Inside each end of a conveyor pulley a disc joins the tubular shell to the shaft and keeps the two concentric until they are permanently joined. The shell is bored to 91 mm as far as a shoulder 25 mm in from its end, beyond which the bore is 89 mm, and the shaft is 30 mm in diameter. The belt loads each disc with 1 kN across the axis at 147 rpm, a person's step at the belt's edge adds 2 kN downward, and the drive's peak of 41 N·m passes almost wholly through the disc at the driven end; the middle of the nearest bearing lies up to 58 mm beyond the disc's outer face; the pulley is closed at both ends, runs indoors in dust, and 800 discs are needed a year.

Shell, disc and shaft become one welded pulley, so the disc is of weldable S235. It is turned from a slice of bar, with rim and bore cut in one holding so that they share an axis.

The rim is 90.9 mm and the bore 30.1 mm. That is 0.1 mm of play at each, enough to slide together by hand and little enough to centre the shell. The edges of rim and bore have a chamfer of only 0.4 mm, because the shoulder is just 1 mm high and a larger one would leave the disc little to seat on.

At 12 mm thick, the disc sits 13 mm inside the shell's end, and its outer welds lie in that recess. The shell is far stiffer in twist than the shaft, so the disc at the driven end takes nearly the whole peak torque, or 41 / 0.015 = 2.7 kN round the shaft. Over 94 mm of weld that is 29 N per millimetre; belt and step, together 2.2 kN, add some 24 on average.

Bending weighs more. With the bearing up to 58 mm away, belt and step bend the weld round the shaft with 2.2 × 58 = 128 N·m, or 128 000 / (π × 15²) = 180 N per millimetre where it is worst. The belt's share of 58 N·m reverses at every turn, so this weld needs legs of 8 mm. Its throat is then 5.7 mm thick and lies 17 mm from the axis, and bears 58 000 / (π × 17² × 5.7) = 11 N/mm² either way, below the 13 or so that the root of a fillet weld stands without end.

A 4 mm hole, 30 mm from the axis, lets hot air out while the last seam is closed.

CAD program (build123d, mm):

```python
"""Pulley disc."""

from build123d import *

DISC_D = 91
DISC_T = 12
DISC_PLAY = 0.1
DISC_CHAMFER = 0.4
VENT_D = 4
VENT_AT = 30
AXLE_D = 30
UP = (Align.CENTER, Align.CENTER, Align.MIN)
Z = Vector(0, 0, 1)
CUT = Mode.SUBTRACT


def boss(d, length, points=((0, 0, 0),), way=Z, mode=Mode.ADD):
    with Locations(*[Plane(p, z_dir=way).location for p in points]):
        Cylinder(d / 2, length, align=UP, mode=mode)


def drill(d, depth, points=((0, 0, 0),), way=Z):
    boss(d, depth, points, way, CUT)


with BuildPart() as disc:
    boss(DISC_D - DISC_PLAY, DISC_T)
    drill(AXLE_D + DISC_PLAY, DISC_T)
    chamfer(disc.edges().filter_by(GeomType.CIRCLE), DISC_CHAMFER)  # leaves a land for the shoulder in the shell
    drill(VENT_D, DISC_T, [(VENT_AT, 0)])  # vents the shell while it is welded

result = disc.part
```
